- Purpose: traps the air behind a returning piston, so that it slows over about the last 12 mm.
- Datum: the floor of a recess in the piston's rear face, 14.5 mm across and 2 mm deep, where this piece seats.
- Piston thread: 1/4-28, running forward from the datum. The first 8.5 mm are free; the piston rod's end lies beyond.
- Cylinder head, when the piston has landed: face 2 mm behind the datum, seal lip about 4 mm behind, then a 10.3 mm pocket that ends at 22 mm.
- Seal: nitrile U-cup for a 3/8 in boss; its free lip is about 8.9 mm inside.
- It enters that seal at up to 300 mm/s every stroke and must not cut it.
- Only the rear end can be reached for tightening.
- 1,200 a year.

The seal fixes the diameter at 9.53 mm, and the cushion's travel fixes the length. At 17 mm, full diameter ends 15.5 mm from the seat. It is therefore inside the lip for about 11.6 mm, and the tip stops 5 mm short of the pocket's floor.

The tip tapers to 8.5 mm over 1.5 mm. That is less than the free lip, so the boss slides in under it and doesn't strike its edge.

An 8 mm stud screws into the piston and stays clear of the rod's end. A relief behind its thread lets the shoulder seat flat. For tightening there is a 5/32 in hexagon socket in the tip. Its 4.9 mm mouth leaves the cone whole where the seal runs.

C360 brass turns to a smooth surface without grinding and runs well against nitrile. Everything but the broached socket is cut on the lathe.

The model, in build123d:

```python
"""Cushion spear."""

from math import radians, tan
from build123d import *

UNF_14 = (6.35, IN / 28, 5.5)  # 1/4-28 UNF
DRILL_SLOPE = tan(radians(59))  # of a 118 degree point
BOSS_D = 0.375 * IN
BOSS_L = 17
BOSS_NOSE = (8.5, 1.5)
STUD_L, STUD_CHAMFER, STUD_RELIEF = 8, 0.6, (5.1, 1.6)
SOCKET_AF, SOCKET_L, SOCKET_PILOT, SOCKET_MOUTH_D = 5 / 32 * IN, 3, (4, 5), 4.9  # for a 5/32 in key, in the spear's nose
CUT = Mode.SUBTRACT


def profile(*points, plane=Plane.XZ):
    """Half the section of a round piece, from (diameter, z) corners."""
    with BuildSketch(plane) as section:
        with BuildLine():
            Polyline(*[(d / 2, z) for d, z in points], close=True)
        make_face()
    return section.sketch


def socket_pilot(z):
    """Half the section of a hexagon socket's pilot hole, with its lead-in and room for the broach's chips."""
    d, depth = SOCKET_PILOT
    return profile((0, z), (SOCKET_MOUTH_D, z), (d, z - (SOCKET_MOUTH_D - d) / 2), (d, z - depth), (0, z - depth - d / 2 / DRILL_SLOPE))


def socket(z):
    with BuildSketch(Plane.XY.offset(z)) as hexagon:
        RegularPolygon(SOCKET_AF / 2, 6, major_radius=False)
    return hexagon.sketch


(nose_d, nose_l), (relief_d, relief_w) = BOSS_NOSE, STUD_RELIEF
with BuildPart() as spear:
    revolve(profile((0, -STUD_L), (UNF_14[0] - 2 * STUD_CHAMFER, -STUD_L), (UNF_14[0], STUD_CHAMFER - STUD_L), (UNF_14[0], -relief_w), (relief_d, -relief_w), (relief_d, 0),
                    (BOSS_D, 0), (BOSS_D, BOSS_L - nose_l), (nose_d, BOSS_L), (0, BOSS_L)), Axis.Z)
    # the socket leaves the nose's cone whole for the cushion seal's lip
    revolve(socket_pilot(BOSS_L), Axis.Z, mode=CUT)
    extrude(socket(BOSS_L), -SOCKET_L, mode=CUT)

result = spear.part
```
